Please design the upright that holds a massage robot's arm. It stands on a base plate and is welded to it. The arm's mounting plate is welded on top, with its underside 702 mm higher. Three ribs, cut to suit your section, are welded on at 378, 525 and 615 mm, and a stop button's backing at 660.

Take the arm's vertical axis as datum, x pointing away from the bed. The post passes a lid opening from x = -60 to 105 and y = -134 to 94; other cables share that space. A 9 mm cable comes from the bed side at y = 0, 210 mm up, through a bush for a 20 mm hole. It bends at 30 mm radius and rises along the axis. A lead clip needs an M3 thread on the -y face at x = 40, 38 mm up.

The arm loads the top with 150 N m. A tool 0.9 m out may move 0.1 mm from the post's bending. 150 a year.

Stiffness decides, not strength. Under 150 N m a 100 × 100 × 5 box section would let the tool move about 0.17 mm. A 120 × 120 × 8 section has about 697 cm⁴: 150 N m × 0.702 m / EI = 0.00007 rad, or 0.065 mm at 0.9 m. The stress is near 1.3 MPa.

The hollow section also houses the cable. Centred on the arm's axis, the post would touch the lid's edge on the bed side, so it stands 16 mm further out. The axis is then still 36 mm from the inner wall, enough for the 30 mm bend.

S235 box section is sawn to 702 mm, and square ends weld straight to both plates. Two holes are drilled: 20 mm for the bush, 210 mm up in the bed-side wall, and an M3 thread 38 mm up, 24 mm off the post's middle. The 8 mm wall gives that thread plenty of length.

The model, in CadQuery:

```python
"""Column post. Its origin is the middle of its foot, 16 mm further from the bed than the arm's axis.

MAST_X and ANCHOR_X count from the bed's middle, and the heights from the room's floor; the base plate's top is at 120.
"""

import cadquery as cq

FLOOR_Z, FLOOR_T = 90, 15  # floor plate
FLOOR_TOP = FLOOR_Z + FLOOR_T
BUSH_HOLE = 20
MAST, MAST_WALL, MAST_X = 120, 8, 498
MOUNT_Z = 836
MOUNT_T = 14
ANCHOR_X = 530
ANCHOR_Z = 158
CLIP_SCREW = 8
WING_TOP = FLOOR_TOP + FLOOR_T
MAST_CABLE_Z = 330

length = MOUNT_Z - MOUNT_T - WING_TOP
inside = MAST - 2 * MAST_WALL

# box section along z, from 0
bore = (
    cq.Workplane("XY")
    .rect(inside, inside)
    .extrude(length)
    .edges("|Z")
    .fillet(MAST_WALL)
)
mast = (
    cq.Workplane("XY")
    .rect(MAST, MAST)
    .extrude(length)
    .edges("|Z")
    .fillet(2 * MAST_WALL)
    .cut(bore)
)

# cable hole, through the -x wall
cable_hole = (
    cq.Workplane("YZ", origin=(-MAST / 2, 0, MAST_CABLE_Z - WING_TOP))
    .circle(BUSH_HOLE / 2)
    .extrude(2 * MAST_WALL)
)

# M3 hole, through the -y wall
anchor_hole = (
    cq.Workplane("XZ", origin=(ANCHOR_X - CLIP_SCREW - MAST_X, -MAST / 2, ANCHOR_Z - WING_TOP))
    .circle(3 / 2)
    .extrude(-2 * MAST_WALL)
)

result = mast.cut(cable_hole).cut(anchor_hole)
```
